A lamp flap is a curved outer skin and a flat-backed reflector, held apart by three ribs, one at each end and one in the middle. Design one rib that serves in all three places.

- Datum: the flap's pivot axis, which is upright.
- Skin: 3 mm plastic, inside radius 212.5 mm. The centre of that curve lies 190 mm inward of the pivot axis. The rib is bonded to it.
- Reflector: 2 mm sheet, its near face 14 mm inward of the axis, flat for 62 mm to each side. It may have holes, and tools reach it from the lamp side.
- End ribs take a 12 mm pivot with a flat that faces inward, 5.5 mm from the axis. The lower pivot brings in the motor's torque: 2 N m rated, 5 N m when stalled.
- The whole flap weighs 1.9 kg and turns through 180°.
- UV-C light and peroxide vapour are present.
- Nine to a robot: 2,700 a year.

One rib has to tie three things together: a curved skin, a flat reflector and a pivot. Milled aluminium bar, 12 mm thick, gives a true bore for the pivot and enough edge to thread, and UV-C doesn't harm it.

The outer edge is an arc of 212.4 mm radius, which leaves 0.1 mm for adhesive under the skin. The back is flat and 124 mm wide, as wide as the reflector's flat. Two M4 threads in it, 52 mm to either side, pull the reflector on.

The pivot's seat is reamed to 12 H7, with a lead-in at one end. An M5 thread runs from the middle of the back into that seat, through 8 mm of metal. Its set screw bears on the pivot's flat and carries the torque; the grip at stall is to be tested. The middle rib simply leaves the seat empty, which saves a second part. Two 20 mm holes stand beside the seat.

CAD program (FreeCAD, mm):

```python
"""Flap rib. The origin is the centre of the skin's curve, and x runs outward, so the pivot's axis stands at x = 190, y = 0; z = 0 is the rib's underside."""

import math
import FreeCAD as App
import Part
from FreeCAD import Vector

WALL = 3
BOND = 0.1
PIVOT_R = 190
FLAP_R = 215.5
RIB_X = 176
RIB_HALF = 62
RIB_T = 12
RIB_SCREW_Y = 52
RIB_WAY = (192, 28, 20)
PIVOT_D = 12
PITCH = {3: 0.5, 4: 0.7, 5: 0.8, 6: 1, 8: 1.25}
LEAD_IN = 0.5


def holes(points, d):
    """Holes right through, along z."""
    return [Part.makeCylinder(d / 2, RIB_T + 2, Vector(x, y, -1)) for x, y in points]


def tapped(points, d, depth, way):
    """Blind threads, each with its core hole three pitches deeper."""
    return bored(points, d, depth, way) + bored(points, d - PITCH[d], depth + 3 * PITCH[d], way)


def bored(points, d, depth, way):
    """Plain holes from a face, to a depth."""
    return [Part.makeCylinder(d / 2, depth, point, way) for point in points]


def lead_in(points, d):
    return [
        Part.makeCone(d / 2 - LEAD_IN, d / 2 + LEAD_IN, 2 * LEAD_IN, point - Vector(0, 0, 2 * LEAD_IN))
        for point in points
    ]


rib_r = FLAP_R - WALL - BOND
corner_x = math.sqrt(rib_r**2 - RIB_HALF**2)
a = Vector(RIB_X, -RIB_HALF, 0)
b = Vector(corner_x, -RIB_HALF, 0)
c = Vector(corner_x, RIB_HALF, 0)
d = Vector(RIB_X, RIB_HALF, 0)
plan = Part.Wire([
    Part.LineSegment(a, b).toShape(),
    Part.Arc(b, Vector(rib_r, 0, 0), c).toShape(),
    Part.LineSegment(c, d).toShape(),
    Part.LineSegment(d, a).toShape(),
])
rib = Part.Face(plan).extrude(Vector(0, 0, RIB_T))
rib = rib.makeFillet(2, [e for e in rib.Edges if e.BoundBox.ZLength > RIB_T / 2])

inward = Vector(1, 0, 0)
tools = holes([(PIVOT_R, 0)], PIVOT_D)  # H7
tools += lead_in([Vector(PIVOT_R, 0, RIB_T)], PIVOT_D)
tools += holes([(RIB_WAY[0], side * RIB_WAY[1]) for side in (1, -1)], RIB_WAY[2])
tools += tapped([Vector(RIB_X, y, RIB_T / 2) for y in (RIB_SCREW_Y, -RIB_SCREW_Y)], 4, 10, inward)
tools += bored([Vector(RIB_X, 0, RIB_T / 2)], 5, PIVOT_R - RIB_X, inward)  # set screw
for tool in tools:
    rib = rib.cut(tool)

result = rib.removeSplitter()
Part.show(result)
```
